This is the top of the steered drive wheel's fork: it joins the fork's single upright to the steering ring. 12 a year.

Datum: steering axis and the ring's underside, x toward the upright. The ring has eight M10 threads on 218 mm, the first at 22.5° from x. The upright is 19 mm thick, from x = 48 to 67, and 144 wide at its top, less a notch 36 wide in the middle that lets the motor cable through. Two 12.7 mm ribs stand behind it, from x = 67 to 99, with inner faces at y = ±20. The wheel is centred on the axis, carries up to 10 kN, and its top is 58 mm below the ring.

A 21 mm motor cable comes down at x = -17 and curves toward the upright at 65 mm radius while it passes the plate. A guard 54 mm wide, between x = -31 and -35.8, goes through beside it and is welded to this plate. The head of the steering pinion's end screw hangs below the ring, no nearer than 151 mm to the axis.

The upright stands beside the wheel, so 10 kN at 57.5 mm puts 575 N m into this plate although the wheel is under the ring's centre. I use 15.9 mm S355, laser-cut and drilled, then welded to upright, ribs and guard. The weakest section, beside the opening and through two screw holes, has about 138 mm of width left and, where the ring's seat is milled, 15.4 mm of thickness: at most 106 MPa.

The welds all lie on one side and warp the plate, and the ring would bind on a warped seat. So after welding, the seat is milled 0.5 mm deep and flat within 0.1 mm, from 180 mm across out to the rim. The ring's underside begins at 184 mm, so the step stands 2 mm clear of it all round. The ring sits 0.5 mm deeper for this, and I ask the upright's designer for 0.5 mm more height, which keeps the wheel's top 58 mm below the ring.

The disc is 240 mm across. That takes the 218 mm bolt circle with 5.5 mm of metal outside the 11 mm holes, and stays 31 mm clear of the pinion's screw. With the first hole at 22.5°, the M10 heads pass the ribs by 1 mm. That leaves no room for a fillet, so the welds on the ribs' outer faces must stop at x = 90.

The opening is 79 x 72 mm with 8 mm corners. One edge lies flush with the guard's back; the other stops 5 mm short of the upright, which leaves room for its weld. It is this long because the cable is already curving as it comes through. The ring's seat is masked when the fork is coated.

The model, in CadQuery:

```python
"""Wheel fork plate. Its underside is z = 0; the ring seats on its milled rim, at z = 15.38."""

import cadquery as cq

T5 = 4.76
T16 = 15.88
CLEAR = {3: 3.4, 4: 4.5, 5: 5.5, 6: 6.6, 8: 9, 10: 11, 12: 13.5, 16: 17.5}  # ISO 273 medium
HUB_X = 48
STEER_OUTER_PCD = 218
CABLE_GUARD_X = -31
CABLE_GUARD_HALF = 27
SKIM = 0.5  # the ring's seat lies so deep in the plate
STEER_SEAT_BORE = 180  # clears the ring's bore of 184

x0, x1 = CABLE_GUARD_X - T5, HUB_X - 5
window = (  # the hub motor's cable and its guard
    cq.Workplane("XY")
    .center((x0 + x1) / 2, 0)
    .rect(x1 - x0, 2 * (CABLE_GUARD_HALF + 9))
    .extrude(T16)
    .edges("|Z")
    .fillet(8)
)

bolts = (
    cq.Workplane("XY")
    .polarArray(STEER_OUTER_PCD / 2, 22.5, 360, 8)
    .circle(CLEAR[10] / 2)
    .extrude(T16)
)

seat = (  # the ring's seat, milled flat within 0.1 after welding
    cq.Workplane("XY")
    .workplane(offset=T16 - SKIM)
    .circle(125)
    .circle(STEER_SEAT_BORE / 2)
    .extrude(SKIM)
)

plate = cq.Workplane("XY").circle(120).extrude(T16).cut(window).cut(bolts).cut(seat)

result = plate
```
